The upper floor for electronics inside a round robot base. Origin at the robot's middle, x sideways, y rearward, in mm.

- Stands on six M5 spacers at (±86; -200, -106, 93). A battery strap ends 2 mm below the tray.
- Side walls at x ±103; cables run down beside the tray.
- Carries about 1.5 kg: computer, M4 at (±70; 38, 118), flange 152 x 110; router, M4 at (±56; -44, -72); lidar bracket, M4 at (±46; -209, -185); inertial unit, M3 at (±14, ±14); control board on 4.2 mm clinched standoffs at (±66, -160) and (±50, -92).
- A key must reach screws below at (±60; -108.5, -193.5).
- Two sensor leads pass down at (0, -207) in a grommet for an 11 mm hole.
- The units are screwed on from above, with no access from below.

Volume: 200 a year.

With no access from below, every unit but the control board needs a thread in the tray itself. That sets the thickness: 4 mm gives an M4 screw nearly six turns. In 5052 aluminium a sheet this thick stays light, and it needs no fold, because 1.5 kg on six supports hardly bends it. A flat underside also suits the 2 mm left over the strap.

The outline is 188 mm wide, which leaves 9 mm to each side wall for cables. It runs from y = -220 to 140, and the front corners are cut back to 112 mm across.

The spacers get 5.5 mm holes. The board's standoffs clinch into 4.2 mm holes. Four 6 mm holes let a key down to the screws below, so the unit there can be unscrewed with the tray in place, once the control board is off.

A window of 100 x 76 mm lies under the computer, inside its flange, and saves about 80 g. The whole part is laser cut, then tapped.

The part in FreeCAD (millimetres):

```python
"""Electronics tray."""

import FreeCAD as App
import Part
from FreeCAD import Vector

LIDAR_Y = -197
KEY_HOLE = 6
WELL_SCREW_Y = 93
TRAY_T = 4
TRAY_X = 94
TRAY_REAR = 140
TRAY_NOSE_X = 56
TRAY_FRONT = -220
SPACER_X, SPACER_YS = 86, (-200, -106, WELL_SCREW_Y)
SPACERS = [(s * SPACER_X, y) for y in SPACER_YS for s in (1, -1)]
BRACKET_SCREW_PITCH = (92, 24)
COMPUTER_AT = (0, 78)
COMPUTER_PITCH = (140, 80)
ROUTER_AT = (0, -58)
ROUTER_PITCH = (112, 28)
IMU_PITCH = (28, 28)
DRIVE_AT = (0, -151)
DRIVE_PITCH = (120, 85)
CLIFF_LEAD = (0, -207)
CLIFF_LEAD_HOLE = 11
BOARD_AT = (0, -126)
STANDOFF_D = 4.2
BOARD_HOLES = [(s * x, y) for x, y in ((66, -34), (50, 34)) for s in (1, -1)]
CLEAR = {3: 3.4, 4: 4.5, 5: 5.5, 6: 6.6, 8: 9}
SIDES = (1, -1)


def grid(pitch, at=(0, 0)):
    """The four corners of a hole pattern."""
    return [(at[0] + i * pitch[0] / 2, at[1] + j * pitch[1] / 2) for i in SIDES for j in SIDES]


def plate(corners, t):
    """A plate of thickness t through corners (x, y, radius)."""
    points = [Vector(x, y, 0) for x, y, r in corners]
    solid = Part.Face(Part.makePolygon(points + points[:1])).extrude(Vector(0, 0, t))
    for x, y, r in corners:
        middle = Vector(x, y, t / 2)
        edges = [e for e in solid.Edges if (e.CenterOfMass - middle).Length < 0.01]
        solid = solid.makeFillet(r, edges)
    return solid


def bore(d, z0, z1, at=((0, 0),)):
    """The cylinders to cut for holes at the given points."""
    return [Part.makeCylinder(d / 2, z1 - z0, Vector(x, y, z0)) for x, y in at]


def slab(w, l, z0, z1, r, at=(0, 0)):
    """A centred block with rounded upright edges."""
    box = Part.makeBox(w, l, z1 - z0, Vector(at[0] - w / 2, at[1] - l / 2, z0))
    return box.makeFillet(r, [e for e in box.Edges if e.BoundBox.ZLength > (z1 - z0) / 2])


BRACKET_SCREWS = grid(BRACKET_SCREW_PITCH, (0, LIDAR_Y))
DRIVE_SCREWS = grid(DRIVE_PITCH, DRIVE_AT)
TRAY_UNIT_SCREWS = grid(COMPUTER_PITCH, COMPUTER_AT) + grid(ROUTER_PITCH, ROUTER_AT)
BOARD_SCREWS = [(BOARD_AT[0] + x, BOARD_AT[1] + y) for x, y in BOARD_HOLES]
TRAY_TAPS = {4: TRAY_UNIT_SCREWS + BRACKET_SCREWS, 3: grid(IMU_PITCH)}

half = [(TRAY_NOSE_X, TRAY_FRONT, 10), (TRAY_X, SPACERS[0][1] - 7, 6), (TRAY_X, TRAY_REAR, 8)]
tray = plate(half + [(-x, y, r) for x, y, r in half[::-1]], TRAY_T)
tray = tray.cut(slab(100, 76, 0, TRAY_T, 12, COMPUTER_AT))

holes = bore(CLEAR[5], 0, TRAY_T, SPACERS)
holes += bore(STANDOFF_D, 0, TRAY_T, BOARD_SCREWS)
holes += bore(KEY_HOLE, 0, TRAY_T, DRIVE_SCREWS)
holes += bore(CLIFF_LEAD_HOLE, 0, TRAY_T, [CLIFF_LEAD])
for d, points in TRAY_TAPS.items():
    holes += bore(d, 0, TRAY_T, points)
tray = tray.cut(holes)

result = tray
Part.show(result)
```
